Two of these knives, one on each side of the contacts, bridge a pole of a 250 A changeover switch, and 120,000 are needed a year. Each lies through the middle of a rotor, in a window 16.2 mm wide, on a 4 mm peg 2.5 mm tall at the shaft axis; a rib holds the open pair 2.4 mm apart, and a bowed spring presses each back 25 mm either side of the axis with an estimated 41 N per end. Turned 45° either way, the pair must slide edge-first over two opposite 3 mm copper contacts that begin 34 mm from the axis, wipe them clean under grease and grip them through fused 14 kA faults, while steel arc plates leave room out to 55 mm.

The pair has to open itself from 2.4 to 3 mm as it meets a contact, from either direction. Both long edges therefore have a 7° ramp and a steeper lead-in. The mouth between two knives is 2.4 + 2 x 1.1 = 4.6 mm, so a 3 mm contact enters freely and then spreads them on the gentle ramp.

The section is the same along the whole length. Hard copper strip can be drawn with its ramps and simply sawn to 100 mm, then drilled, tumbled and silver plated. That suits 120,000 a year better than milling ramps on each piece.

At 100 mm, each end overlaps its contact by about 16 mm and stays about 5 mm short of the arc plates. The 16 x 3 mm section keeps 44 mm² after the ramps, so half the current gives 125 / 44 = 2.8 A/mm², and 4.0 beside the centre hole.

That hole is 4.3 mm on the 4 mm peg. The knife cannot slide out, but can rock until both ends press. In a fault, the parallel currents draw the pair together and tighten the grip.

The model, in FreeCAD:

```python
"""Contact knife. The face at z = 0 is the contact face."""

import FreeCAD as App
import Part
from FreeCAD import Vector

KNIFE_L = 100
KNIFE_W = 16
KNIFE_T = 3
KNIFE = [(2.6, 0), (7.1, 0.55), (KNIFE_W / 2, 1.1), (KNIFE_W / 2, KNIFE_T)]  # flat, 7 degree ramp and lead-in, under contact grease
PEG_HOLE = 4.3


def outline(half, x):
    """The face of a half outline and its mirror image, across the knife at x."""
    corners = half + [(-y, z) for y, z in reversed(half)]
    points = [Vector(x, y, z) for y, z in corners]
    return Part.Face(Part.makePolygon(points + points[:1]))


section = outline(KNIFE, -KNIFE_L / 2)
knife = section.extrude(Vector(KNIFE_L, 0, 0))
knife = knife.cut(Part.makeCylinder(PEG_HOLE / 2, KNIFE_T + 2, Vector(0, 0, -1)))

result = knife
Part.show(result)
```
